Design the deck that carries everything on a small racing quadcopter, 300 a year, for a workshop without carbon-fibre sheet. From the centre, nose toward -y, the motor axes lie at x ±88.5, y ±65.5 mm. Each motor has four M3 threads on a 16 x 19 mm cross, at 45 degrees to its leads, which point inboard, and a 7 mm clip on a shaft that reaches 2 mm below its seat. Eight M3 standoffs stand at x ±16.5, y -71.5, -32.5, 27 and 66.5, and a board stack has M3 screws on a 30.5 mm square about the centre. A transmitter plug at x -10.5 to -6.5, y 46.7 to 54.3 dips 2.5 mm below the deck's top face, its wires leading forward. Two 3.3 mm battery wires must be tied down at (4.3, 31). A camera mount stands on the nose, as far forward as y -84. A speed controller 17 mm wide lies 44 mm inboard of each motor. Each motor lifts 8 N, and crashes are frequent.

One piece of 4 mm phenolic laminate, routed, gives arms with no joint at the root. The body is 42 mm wide and the arms 23 mm, which leaves 3 mm on each side of a controller. The front arms sweep forward by 29 degrees and are 77 mm long from motor to body side. Full thrust gives 8 x 77 = 616 N mm on a modulus of 61 mm³, or 10 MPa; the rest is kept for crashes.

The root corners are rounded, up to 30 mm radius behind the front arms, and each arm flares at 50 mm radius into a 33 mm pad. The motor screws pass through slots 3.2 mm wide that cover both the 16 and the 19 mm spacing, so a motor fits either way round. An 8 mm hole clears the shaft clip. A 7 x 19 mm opening takes the plug and the start of its wires, and two holes 8.6 mm apart take the cable tie.

The part in FreeCAD (millimetres):

```python
"""Bottom plate, drawn with its underside at z = 0; PLATE_Z and DECK are heights above the ground."""

import math
import FreeCAD as App
import Part
from FreeCAD import Vector

MOTOR_X, MOTOR_Y = 88.5, 65.5
SWEEP = 29  # the front arms point this far forward
PLATE_T = 4
BODY_W, NOSE_Y, ARM_W, PAD_D = 42, -91.5, 23, 33
NOSE_R, FLARE_R, THROAT_R, WAIST_R, HIP_R = 5, 50, 5, 30, 17  # corners of the bottom plate, from nose to tail
M3_CLEAR = 3.2
MOUNT_NEAR, MOUNT_FAR, MOUNT_TURN = 16, 19, 45  # motor pattern M3, 16 x 19
CLIP_HOLE = 8  # under each motor shaft
RELIEF, RELIEF_AT = (7, 19), (-8.5, 46)  # for the transmitter's plug
TIE_AT, TIE_PITCH = (4.3, 31), 8.6  # two holes for the tie that takes the pull off the battery lead
POST_X = 16.5
POST_ROWS = (-71.5, -32.5, 27, 66.5)
WINDOW_R = 2.5
BUTTON_H = 1.65
PLATE_Z = BUTTON_H  # it stands on its screw heads
DECK = PLATE_Z + PLATE_T
STACK_PITCH = 30.5
ROTORS = (("front left", 1, -1, -SWEEP, -1, 47), ("front right", -1, -1, 180 + SWEEP, 1, 15),
          ("rear right", -1, 1, 180, -1, 94), ("rear left", 1, 1, 0, 1, 89))
ARMS = [App.Placement(Vector(side * MOTOR_X, end * MOTOR_Y, DECK), App.Rotation(Vector(0, 0, 1), heading))
        for _, side, end, heading, _, _ in ROTORS]
POSTS = [(side * POST_X, y) for y in POST_ROWS for side in (1, -1)]
PILLARS = [(a * STACK_PITCH / 2, b * STACK_PITCH / 2) for a in (1, -1) for b in (1, -1)]
TIE_HOLES = [(TIE_AT[0] + side * TIE_PITCH / 2, TIE_AT[1]) for side in (1, -1)]


def nearest(edges, x, y):
    return min(edges, key=lambda e: math.hypot(e.CenterOfMass.x - x, e.CenterOfMass.y - y))


def arm_outline():
    """One arm along -x, with its motor pad on the origin."""
    reach = (MOTOR_X - POST_X / 2) / math.cos(math.radians(SWEEP))
    pad_r, half = PAD_D / 2, ARM_W / 2
    flare_x = -math.sqrt((pad_r + FLARE_R) ** 2 - (half + FLARE_R) ** 2)
    centre = Vector(flare_x, half + FLARE_R, 0)
    on_arm = Vector(flare_x, half, 0)
    on_pad = centre * (pad_r / (pad_r + FLARE_R))
    middle = centre + ((on_arm + on_pad) * 0.5 - centre).normalize() * FLARE_R
    on_arm_2, middle_2, on_pad_2 = [Vector(p.x, -p.y, 0) for p in (on_arm, middle, on_pad)]
    end, end_2 = Vector(-reach, half, 0), Vector(-reach, -half, 0)
    curves = [
        Part.LineSegment(end, end_2),
        Part.LineSegment(end_2, on_arm_2),
        Part.Arc(on_arm_2, middle_2, on_pad_2),
        Part.Arc(on_pad_2, Vector(pad_r, 0, 0), on_pad),
        Part.Arc(on_pad, middle, on_arm),
        Part.LineSegment(on_arm, end),
    ]
    return Part.Face(Part.Wire([c.toShape() for c in curves]))


def mount_slot():
    near, far, r = MOUNT_NEAR / 2, MOUNT_FAR / 2, M3_CLEAR / 2
    curves = [
        Part.LineSegment(Vector(near, -r, 0), Vector(far, -r, 0)),
        Part.Arc(Vector(far, -r, 0), Vector(far + r, 0, 0), Vector(far, r, 0)),
        Part.LineSegment(Vector(far, r, 0), Vector(near, r, 0)),
        Part.Arc(Vector(near, r, 0), Vector(near - r, 0, 0), Vector(near, -r, 0)),
    ]
    return Part.Face(Part.Wire([c.toShape() for c in curves])).extrude(Vector(0, 0, PLATE_T))


half = BODY_W / 2
root = -MOTOR_Y + (MOTOR_X - half) * math.tan(math.radians(SWEEP))
spread = ARM_W / 2 / math.cos(math.radians(SWEEP))
corners = ((NOSE_Y, NOSE_R), (root - spread, THROAT_R), (root + spread, WAIST_R), (MOTOR_Y - ARM_W / 2, HIP_R))
places = [(App.Placement(Vector(0, 0, -DECK), App.Rotation()) * arm).toMatrix() for arm in ARMS]

body = Part.makeBox(BODY_W, MOTOR_Y + ARM_W / 2 - NOSE_Y, PLATE_T, Vector(-half, NOSE_Y, 0))
arm = arm_outline().extrude(Vector(0, 0, PLATE_T))
plate = body.multiFuse([arm.transformed(place) for place in places]).removeSplitter()
for y, radius in corners:
    plate = plate.makeFillet(radius, [nearest(plate.Edges, side * half, y) for side in (1, -1)])

motor_holes = [Part.makeCylinder(CLIP_HOLE / 2, PLATE_T)]
for i in range(4):
    motor_holes.append(mount_slot().rotated(Vector(0, 0, 0), Vector(0, 0, 1), MOUNT_TURN + i * 90))
cutters = [hole.transformed(place) for place in places for hole in motor_holes]

relief = Part.makeBox(RELIEF[0], RELIEF[1], PLATE_T,
                      Vector(RELIEF_AT[0] - RELIEF[0] / 2, RELIEF_AT[1] - RELIEF[1] / 2, 0))
cutters.append(relief.makeFillet(WINDOW_R, [e for e in relief.Edges if e.BoundBox.ZLength > PLATE_T / 2]))

for x, y in POSTS + PILLARS + TIE_HOLES:
    cutters.append(Part.makeCylinder(M3_CLEAR / 2, PLATE_T, Vector(x, y, 0)))

result = plate.cut(cutters)
Part.show(result)
```
